In a delivery cart's hub-motor wheel this part stands still, carries the bearings, stator and brake, and passes their torque to the suspension arm. Measured inboard from the tyre's middle, a 20 mm bearing covers 12 to 24 mm, a 20 mm shaft seal 24.5 to 31.5, a brake carrier 49 to 55 and the arm's clamp 55 to 95, the last with a groove 20.02 mm wide whose floor and jaw stand 17 mm apart; measured outboard, the stator's 22 mm bore, with a flat 9.5 mm from the axis, covers 0 to 13 mm and a 17 mm bearing 14 to 24. The tyre pushes up with at most 1,200 N, the motor peaks at 18 N m, a 7 mm cable must run from the inboard end to the stator's leads, 2 to 10 mm inboard, and 300 are needed a year.

The part needs concentric seats, a way for the cable and a grip against torque. It is turned from C45 bar, with the seats ground afterwards.

A 26 mm collar, from 0 to 12 mm inboard, gives the stator and the 20 mm bearing a shoulder each. The bearing seats are 0.01 mm under size because the inner rings stand still and must slide on. The outboard shoulder stops 0.2 mm short of its bearing, which leaves end float. The stator's seat is 0.04 mm over size for a press fit, and a milled flat keys it.

A 12 mm bore runs from the inboard end to the collar, where a 9 x 6 mm slot lets the leads out. Beyond it the axle stays solid.

Two flats, 17 mm across, take the torque in the clamp and end in a shoulder that locates the brake carrier. At the arm's face, 1,200 N x 55 mm = 66 N m on about 596 mm3 gives 111 MPa, well within C45.

The part in CadQuery (millimetres):

```python
"""Axle. Stands still; the motor's cable leaves through its bore"""

import cadquery as cq

OUTER_BEARING, OUTER_BEARING_Z = (17, 35, 10, 22.8), 14  # 6003: bore, outside, width, inner ring
INNER_BEARING, INNER_BEARING_Z = (20, 42, 12, 27), -24  # 6004
AXLE_END, AXLE_FLATS, AXLE_COLLAR, AXLE_BORE, AXLE_BORE_Z = -95, 17, 26, 12, -5
STATOR_SEAT, STATOR_FLAT, LEAD_SLOT, LEAD_SLOT_Z = 22, 9.5, (9, 6), -6
LEAD_IN = 0.5
STATOR_PRESS = 0.04
BEARING_SLIP = 0.01
END_FLOAT = 0.2
CARRIER_T = 6
ARM_W = 40
BRAKE_Z = AXLE_END + ARM_W + CARRIER_T


def turned(profile):
    """A round piece from its half section, as (radius, z)."""
    return cq.Workplane("XZ").polyline(profile).close().revolve(360, (0, 0, 0), (0, 1, 0))


SIDES = (-1, 1)
CAP_SEAT_Z = OUTER_BEARING_Z + OUTER_BEARING[2]
COVER_SEAT_Z = INNER_BEARING_Z + INNER_BEARING[2]
CAP_JOURNAL, COVER_JOURNAL, STATOR_JOURNAL = OUTER_BEARING[0] - BEARING_SLIP, INNER_BEARING[0] - BEARING_SLIP, STATOR_SEAT + STATOR_PRESS
AXLE_SHOULDER_Z, AXLE_BORE_TIP = OUTER_BEARING_Z - END_FLOAT, AXLE_BORE_Z + 0.18 * AXLE_BORE
AXLE_OUTER = [(CAP_JOURNAL / 2 - LEAD_IN, CAP_SEAT_Z), (CAP_JOURNAL / 2, CAP_SEAT_Z - LEAD_IN), (CAP_JOURNAL / 2, AXLE_SHOULDER_Z), (STATOR_JOURNAL / 2 - LEAD_IN, AXLE_SHOULDER_Z),
              (STATOR_JOURNAL / 2, AXLE_SHOULDER_Z - LEAD_IN), (STATOR_JOURNAL / 2, 0), (AXLE_COLLAR / 2, 0)]
AXLE_INNER = [(COVER_JOURNAL / 2 - 1, AXLE_END), (COVER_JOURNAL / 2, AXLE_END + 1), (COVER_JOURNAL / 2, COVER_SEAT_Z), (AXLE_COLLAR / 2, COVER_SEAT_Z)]

axle = turned([(AXLE_BORE / 2, AXLE_END), *AXLE_INNER, *AXLE_OUTER[::-1], (0, CAP_SEAT_Z), (0, AXLE_BORE_TIP), (AXLE_BORE / 2, AXLE_BORE_Z)])

# flats for the clamp and the brake's carrier
flats = (
    cq.Workplane("XY", origin=(0, 0, AXLE_END))
    .pushPoints([(0, s * AXLE_FLATS) for s in SIDES])
    .box(AXLE_COLLAR, AXLE_FLATS, BRAKE_Z - AXLE_END, centered=(True, True, False))
)

# flat that keys the stator
stator_flat = (
    cq.Workplane("XY", origin=(0, STATOR_FLAT, 0))
    .box(AXLE_COLLAR, AXLE_COLLAR, OUTER_BEARING_Z, centered=(True, False, False))
)

lead_slot = (
    cq.Workplane("XZ")
    .center(0, LEAD_SLOT_Z)
    .slot2D(*LEAD_SLOT, angle=90)
    .extrude(-AXLE_COLLAR)
)

result = axle.cut(flats).cut(stator_flat).cut(lead_slot)
```
